To take a drone's landing leg off by hand, the crew undoes one ring that stays on the leg. Measured from the mouth of the socket on the body, an M30 × 2 outside thread runs 10 mm up, and the socket widens to a shoulder at 15 mm; the leg's end fitting rests on the mouth with a flange 27 mm across and 3 mm thick, and below it the leg is a 22 mm tube. A hard landing bends the joint with up to 26 N m, it is used outdoors with gloves on, and the yearly need is 40,000.

If the ring alone resisted the landing, the flange would pry on it with about 26 / 0.027 = 960 N. That is modest for a 30 mm thread, so glass-filled nylon will do. It is light, doesn't corrode and won't seize on a metal thread.

The ring is moulded with a plain bore, and the thread is cut afterwards, which saves an unscrewing core in the mould. About 9 mm of thread engages, but the ring's thread starts 14.5 mm above the socket's mouth and has to drop past it, so 14.5 / 2, or some seven turns, free it.

Below the thread an inner shoulder catches the flange and draws the leg home. The bore then narrows to 22.4 mm at the lower end, so the ring slides on the tube but can't pass the flange and get lost.

The wall outside the thread is about 2.5 mm. Twelve ribs, out to 37 mm across, give gloved fingers a grip. The 33.5 mm length ends in a slim cone that guides the ring on the tube.

CAD program (FreeCAD, mm):

```python
"""Leg collar. Height 0 is the socket's shoulder, 15 mm above its mouth; z points up into the socket."""

import math
import FreeCAD as App
import Part
from FreeCAD import Vector

TUBE_D = 22
SOCKET_MOUTH = -15
PLUG_FLANGE = 3
COLLAR_LENGTH = 34
THREAD_D = 30
THREAD_CORE = 27.8
STRUT_TOP = SOCKET_MOUTH - PLUG_FLANGE


def slope(degrees):
    return math.tan(math.radians(degrees))


def outline(x0, x1, y0, y1, radius, z, inset=0):
    """A wire at height z: a rectangle moved in by inset, with rounded corners."""
    r = radius - inset
    xa, xb, ya, yb = x0 + inset, x1 - inset, y0 + inset, y1 - inset
    up = Vector(0, 0, 1)
    return Part.Wire([
        Part.makeLine(Vector(xa + r, ya, z), Vector(xb - r, ya, z)),
        Part.makeCircle(r, Vector(xb - r, ya + r, z), up, 270, 360),
        Part.makeLine(Vector(xb, ya + r, z), Vector(xb, yb - r, z)),
        Part.makeCircle(r, Vector(xb - r, yb - r, z), up, 0, 90),
        Part.makeLine(Vector(xb - r, yb, z), Vector(xa + r, yb, z)),
        Part.makeCircle(r, Vector(xa + r, yb - r, z), up, 90, 180),
        Part.makeLine(Vector(xa, yb - r, z), Vector(xa, ya + r, z)),
        Part.makeCircle(r, Vector(xa + r, ya + r, z), up, 180, 270),
    ])


def block(x0, x1, y0, y1, radius, z0, z1, draft=1.0):
    """An extrusion from z0 to z1 that narrows by its draft."""
    start = outline(x0, x1, y0, y1, radius, z0)
    end = outline(x0, x1, y0, y1, radius, z1, abs(z1 - z0) * slope(draft))
    return Part.makeLoft([start, end], True, True)


def turned(profile):
    """A profile of (radius, height) revolved about the z axis."""
    points = [Vector(r, 0, z) for r, z in profile]
    face = Part.Face(Part.makePolygon(points + points[:1]))
    return face.revolve(Vector(0, 0, 0), Vector(0, 0, 1), 360)


cast = False

core = THREAD_CORE / 2
bore = [(core - 0.45, STRUT_TOP), (core - 0.2, -0.5)] if cast else [(core, STRUT_TOP), (core, SOCKET_MOUTH), (THREAD_D / 2, SOCKET_MOUTH), (THREAD_D / 2, -0.5)]
collar = turned([(17.6, -0.5), (17.2, -16), (15.4, -20), (13, -COLLAR_LENGTH), (TUBE_D / 2 + 0.2, -COLLAR_LENGTH), (TUBE_D / 2 + 0.4, STRUT_TOP), *bore])
rib = block(16, 18.5, -1.4, 1.4, 0.7, -0.5, -15, 1.5)
ribs = [rib.rotated(Vector(0, 0, 0), Vector(0, 0, 1), i * 30) for i in range(12)]
collar = collar.multiFuse(ribs).removeSplitter()

result = collar
Part.show(result)
```
